- Joins a 5 kg camera head to the underside of a robot's body. The head turns; this part stands still.
- Datum: the pan axis, measured down from the body's underside.
- Body: M6 threads at ±41 mm along and ±72 mm across, and a 25 mm hole for leads on the axis.
- Fixed spindle: a 38 mm flange with its face at 4 mm, four M4 threads on a 29 mm circle, and a 16 mm pilot reaching up to 1 mm.
- Turning head: a 40 mm boss on the axis reaches up to 10 mm; the housing below it starts at 28 mm and is 132 mm long across the body.
- The head's bolts must be reached from outside the body.
- Keep water out of the lead hole.
- Loads: 50 N hanging; about 8 N m in the hardest braking.
- One per robot, 100 a year.

Bolts that are reached from outside settle the flange. The threads lie 72 mm out and the housing ends at 66, so a key passes its front and back. The flange is 100 × 156 mm and 5 mm thick.

I mill it from one 6061 block. A casting would need a pattern for a hundred pieces and the same machining afterwards.

Below the flange is a 76 mm square column, thickened and bevelled at its root. It stops at 26 mm, 2 mm above the turning housing. A 44 mm recess from below takes the head's boss with 2 mm all round and hides the gap from drips. It leaves a 4 mm web, to which the spindle is screwed from above with countersunk heads, so the top stays flat.

An O-ring groove in the top face begins at 44 mm diameter, just outside the recess. There it leaves the web 4 mm thick inside, but only 2.5 mm at its edge, where it joins the column. That is enough: in the hardest braking a spindle screw pulls about 210 N, 7.5 mm inside that edge. Spread over 20 mm of edge, this bends it to some 75 MPa, and 6061-T6 yields at about 275. The block is tumbled and powder-coated, with the 16 mm bore and the spindle's seat round it masked. The pilot has only 0.04 mm of play, and powder would take over 0.1 mm off the bore.

CAD program (FreeCAD, mm):

```python
"""Neck. Its flange is bolted from outside, past the front and back of the centre housing.
Origin on the pan axis, 92 below the body's underside; x along the body, y across it, z up."""

import math
import FreeCAD as App
import Part
from FreeCAD import Vector

Z = Vector(0, 0, 1)
BOTH = (-1, 1)
CLEAR = {3: 3.4, 4: 4.5, 5: 5.5, 6: 6.6, 8: 9}  # ISO 273, medium
SINK = 2.24  # ISO 10642 head, in diameters
LEAD_IN = 0.5
NECK_TOP = 92
HEAD_BOLTS = [(i * 41, j * 72) for i in BOTH for j in BOTH]
NECK_W, NECK_Z, NECK_FLANGE_W, NECK_FLANGE_T, NECK_BORE, NECK_WEB = 76, 66, 100, 5, 44, 4
NECK_R, NECK_ROOT, NECK_BLEND = 8, 4, 3
NECK_FLANGE_L, O_RING, O_RING_GROOVE = 156, (44, 2), (2.7, 1.5)  # bore and cord, width and depth
SPINDLE_PILOT = 16
SPINDLE_CIRCLE = 29


def ring_of(d, count=4, start=45):
    return [(d / 2 * math.cos(a), d / 2 * math.sin(a)) for a in (math.radians(start + k * 360 / count) for k in range(count))]


def level(points, z):
    return [Vector(x, y, z) for x, y in points]


def slab(w, h, r, z0, z1):
    box = Part.makeBox(w, h, z1 - z0, Vector(-w / 2, -h / 2, z0))
    return box.makeFillet(r, [e for e in box.Edges if e.BoundBox.ZLength > 1])


def drilled(shape, points, out, d, depth, lead_in=0.0):
    """Holes that open toward out."""
    for p in points:
        shape = shape.cut(Part.makeCylinder(d / 2, depth, p, -out))
        if lead_in:
            shape = shape.cut(Part.makeCone(d / 2 + lead_in, d / 2, lead_in, p, -out))
    return shape


def sunk(shape, points, out, m, depth):
    """Clearance holes for ISO 10642 heads."""
    return drilled(shape, points, out, CLEAR[m], depth, (SINK * m - CLEAR[m]) / 2)


web, (width, depth) = NECK_TOP - NECK_WEB, O_RING_GROOVE
root_z = NECK_TOP - NECK_FLANGE_T - NECK_ROOT
part = slab(NECK_W + 2 * NECK_ROOT, NECK_W + 2 * NECK_ROOT, NECK_R + NECK_ROOT, root_z, NECK_TOP)
part = part.makeChamfer(NECK_BLEND, [e for e in part.Edges if abs(e.CenterOfMass.z - root_z) < 0.01])
part = part.fuse(slab(NECK_W, NECK_W, NECK_R, NECK_Z, NECK_TOP))
part = part.fuse(slab(NECK_FLANGE_W, NECK_FLANGE_L, NECK_R, NECK_TOP - NECK_FLANGE_T, NECK_TOP)).removeSplitter()
part = drilled(part, [Vector(0, 0, NECK_Z)], -Z, NECK_BORE, web - NECK_Z, 1)
part = drilled(part, [Vector(0, 0, web)], -Z, SPINDLE_PILOT, NECK_WEB, LEAD_IN)
part = sunk(part, level(ring_of(SPINDLE_CIRCLE), NECK_TOP), Z, 4, NECK_WEB)
part = drilled(part, level(HEAD_BOLTS, NECK_TOP), Z, CLEAR[6], NECK_FLANGE_T)
groove = Part.makeCylinder(O_RING[0] / 2 + width, depth, Vector(0, 0, NECK_TOP - depth))
groove = groove.cut(Part.makeCylinder(O_RING[0] / 2, depth, Vector(0, 0, NECK_TOP - depth)))
part = part.cut(groove)

result = part.removeSplitter()
Part.show(result)
```
